- Hangs a guided air cylinder under a gripper's frame. The cylinder pulls a plate that squares a layer of cartons.
- Datum: the cylinder's centre.
- Above: two slotted profile beams, 40 mm wide, run along the stroke at ±125 mm, with M8 slot nuts.
- Below: the cylinder, 170 mm long and 148 wide. Its top has four M8 threads, 120 mm apart along the stroke and 66 across.
- A light sensor with an M12 × 1 thread looks down past the cylinder's inner end, 105 mm from the centre.
- The cylinder pulls with 630 N, and the cartons may push back as far as 490 mm below the beams.
- Two in each gripper, 600 a year.

This is a flat plate between two beams and a cylinder, so it is laser-cut from 6061 and only the sensor's thread is added.

The pull sets its thickness. 630 N at 0.49 m tips the cylinder with 310 N m. Screws 120 mm apart along the stroke turn that into 2.6 kN up at one end and down at the other, 1.3 kN a screw. Each pair bends the plate between the beams with 1,300 × 92 = 120 N m. At the outer pair the plate reaches 85 mm from the cylinder's centre. Less a hole, that half has about 1,270 mm³ at 10 mm thick, which makes 94 MPa.

The plate is 290 mm across, flush with the beams' outer edges, and 210 mm long. It is set 20 mm toward the inner end to reach the sensor. Its beam holes repeat the cylinder's pitch of 120 mm, so the forces pass straight across.

CAD program (OpenSCAD, mm):

```openscad
// Cylinder bridge. Its origin is straight above the cylinder's centre, on the plate's underside, which lies on the cylinder; +z is up, and -x points to the inner end.

$fn = 96;

CELL = 40;
SPINE_Y = 125;
BRIDGE_T = 10;
CLEARANCE = 9;  // M8
SENSOR_D = 12;  // M12 x 1 for the layer sensor
CORNER_R = 10;
eps = 0.01;

function corners(w, h) = [[w / 2, h / 2], [-w / 2, h / 2], [-w / 2, -h / 2], [w / 2, -h / 2]];

CYLINDER_BOLTS = corners(120, 66);
BRIDGE_BOLTS = corners(120, 2 * SPINE_Y);
SENSOR_AT = [-105, 0];

module oblong(w, h, r) {
    offset(r = r)
        square([w - 2 * r, h - 2 * r], center = true);
}

module hole(d, at) {
    translate([at[0], at[1], -eps])
        cylinder(d = d, h = BRIDGE_T + 2 * eps);
}

difference() {
    translate([-20, 0, 0])
        linear_extrude(height = BRIDGE_T)
            oblong(210, 2 * SPINE_Y + CELL, CORNER_R);

    for (p = concat(CYLINDER_BOLTS, BRIDGE_BOLTS))
        hole(CLEARANCE, p);

    hole(SENSOR_D, SENSOR_AT);
}
```
